- Two of these hold up the front corners of a sheet cover over a mower's drive motors; 1,000 a year.
- Datum: the post's axis where it meets the frame ledge.
- Below: a flat steel ledge, 4 mm thick. It extends 16 mm inboard of the axis, 10 mm outboard (where its bend starts) and 10 mm rearward.
- Above: the cover's underside, 133 mm over the ledge, with a 6.6 mm hole on the axis. The cover is 2 mm thick and is taken off for service from above.
- Load: a hand pushing the cover sideways, 200 N on one post.
- Outdoors, wet, with engine vibration.

The ledge leaves 10 mm from the axis on two sides, so the post can be at most 20 mm across. A 16 mm square bar leaves 2 mm there for a weld bead.

As a cantilever it sees 200 × 133 / 683 mm³ = 39 MPa, far below the 235 MPa yield of S235. The same steel as the ledge welds to it without trouble.

The bar is sawn to 133 mm and drilled from the top. A blind M6 thread, 16 mm deep over a 20 mm tapping hole, takes the cover's bolt from above, so no loose nut has to be held underneath.

The part in CadQuery (millimetres):

```python
"""Cover post. The origin is on its axis at the top end, under the cover; z points up, and the ledge lies at z = -133."""

import cadquery as cq

THIN = 2
PITCH = {3: 0.5, 4: 0.7, 5: 0.8, 6: 1, 8: 1.25, 10: 1.5, 12: 1.75}
RAIL_TOP = 331
POST = 16
POST_THREAD = 16
BOX_TOP = 466


def tap_drill(size):
    return round(size - PITCH[size] + 0.01, 1)


def tap_drill_depth(size, thread):
    return thread + 4 * PITCH[size]


POST_L = BOX_TOP - THIN - RAIL_TOP

result = (
    cq.Workplane("XY", origin=(0, 0, -POST_L))
    .box(POST, POST, POST_L, centered=(True, True, False))
    .faces(">Z")
    .workplane(origin=(0, 0, 0))
    .cboreHole(tap_drill(6), 6, POST_THREAD, depth=tap_drill_depth(6, POST_THREAD))
)
```
